Technicians fit an exoskeleton by sliding each shoulder sideways and clamping it with a thumb screw. They need to read the setting and repeat it on the other side.

Datum: the middle of the screw's slot, on the slide's flat rear face.
- The face is 28 mm high, ±14 from the slot's middle line.
- The screw moves ±14 mm along the slot. Its washer is 12 mm across and 1.6 mm thick. The screw's head, 24 mm across, turns above the washer and has a dot at its centre.
- The marking must clear the washer and pass under the head.
- Readable to 1 mm over the whole travel, from half a metre.
- Sweat, dust and wiping; the marks must not rub off.

Two go on each unit, so 10 a year.

The free strip runs from the washer's edge, 6 mm off the slot's line, to the face's edge at 14 mm. A glued label 7.5 mm high fits there and leaves 0.5 mm to the washer. At 0.5 mm thick it passes under the screw's head with 1.1 mm to spare.

White ABS sheet is cut and engraved in one laser job. The marks are grooves 0.2 mm wide and 0.3 mm deep, so wiping cannot take them off as it would print. Left bare they would be white in white, with too little contrast to be read from half a metre. So before the label is glued on, the grooves are coloured with black acrylic paint and the face is wiped clean; the paint then lies below the face, where wiping does not reach it.

The label is 34 mm long, with a line each millimetre from −16 to +16, which covers the ±14 mm of travel. Every fifth line is 6 mm long and the others 3.75 mm. The head hides part of the strip near its centre, but the long lines reach beyond its rim and can be lined up with the dot. The millimetres between them are judged by eye there, so reading to 1 mm is to be tested.

CAD program (FreeCAD, mm):

```python
"""Width scale. The origin is the middle of its lower edge, on the glued side, 6.5 mm above the middle of the slot; y runs up the face and z out of it."""

import FreeCAD as App
import Part
from FreeCAD import Vector

WIDTH_SCALE = (34, 7.5)
SCALE_T = 0.5
TICK_W, TICK_DEEP, TICK_START = 0.2, 0.3, 0.6


def ticks(size):
    """Millimetre ticks of a scale: x and length."""
    reach = int(size[0] / 2 - 1)
    return [(k, size[1] * (0.8 if k % 5 == 0 else 0.5)) for k in range(-reach, reach + 1)]


size = WIDTH_SCALE

label = Part.makeBox(size[0], size[1], SCALE_T, Vector(-size[0] / 2, 0, 0))
grooves = []
for x, length in ticks(size):
    corner = Vector(x - TICK_W / 2, TICK_START, SCALE_T - TICK_DEEP)
    grooves.append(Part.makeBox(TICK_W, length, TICK_DEEP, corner))
label = label.cut(Part.makeCompound(grooves))  # grooves, filled with black acrylic paint

result = label
Part.show(result)
```
